Each leg crank of a small walking toy turns on one fixed axle, which also keeps it from coming off. Please design that axle.

It is pressed into an acetal boss with a 2.36 mm hole, 5.95 mm deep and open behind; the boss's face is the datum. The crank's bore is 3.1 mm and runs from 0.15 to 8.1 mm off the datum. Beyond it is a round recess, 5.2 mm across and 1.05 mm deep, with a leg part sweeping past its mouth. The crank needs 0.15 mm of end play at each end, without any setting on the line.

A leg held in mid-swing pushes sideways on the crank with 15 N, 11.7 mm off the datum. In other positions the push is larger, and children's knocks come on top; neither is known. It turns at 165 rpm, greased, indoors. We use 800,000 a year.

Nothing may be set by hand, so a shoulder does it. A 2.4 mm tip, 6 mm long, goes in until the 3 mm journal stops on the boss. The journal is 8.25 mm long, which leaves the crank its 0.3 mm in all. A head 4.4 mm across and 0.8 mm thick holds the crank and sits in the recess; it stands at most 0.05 mm out, when the crank lies against the boss.

The weakest section is the tip at the shoulder. There 15 N × 11.7 mm = 176 N mm on 2.4 mm gives about 130 MPa. Soft steel would bear that, but the larger pushes and the knocks are unknown, so I use a bolt steel, hardened to about 30 HRC.

At this number the axle is cold headed from wire, with the tip extruded in the same run. The tip is knurled for grip in the acetal, and both ends are chamfered.

CAD program (build123d, mm):

```python
"""Crank axle."""

from build123d import *

AXLE_D = 3
AXLE_TIP = (2.4, 6)
AXLE_HEAD = (4.4, 0.8)
CRANK_X = (19.6, 22.4, 28.6, 33.4)
END_PLAY = 0.15
AXLE_X = CRANK_X[0] - END_PLAY
CRANK_HUB_X = CRANK_X[2] - AXLE_HEAD[1] - 0.25


def turned(*corners):
    """A round piece through corners (radius, z), from one end to the other."""
    with BuildPart() as part:
        with BuildSketch(Plane.XZ):
            Polygon((0, corners[0][1]), *corners, (0, corners[-1][1]), align=None)
        revolve(axis=Axis.Z)
    return part.part


def stepped(z, *steps, edge=0.2):
    """The corners of a pin that starts at z and rises in steps (diameter, up to z), with both ends chamfered."""
    corners = []
    for d, top in steps:
        corners, z = [*corners, (d / 2, z), (d / 2, top)], top
    (r0, z0), *middle, (r1, z1) = corners
    return [(r0 - edge, z0), (r0, z0 + edge), *middle, (r1, z1 - edge), (r1 - edge, z1)]


def axle(hub_x):
    """Its shoulder, at z = 0, stops on the boss, which leaves the crank its end play. hub_x: the outer end of the crank's bore, from the toy's middle, as are CRANK_X and AXLE_X (the boss's face)."""
    journal = hub_x + END_PLAY - AXLE_X
    return stepped(-AXLE_TIP[1], (AXLE_TIP[0], 0), (AXLE_D, journal), (AXLE_HEAD[0], journal + AXLE_HEAD[1]))


CRANK_AXLE = axle(CRANK_HUB_X)

result = turned(*CRANK_AXLE)
```
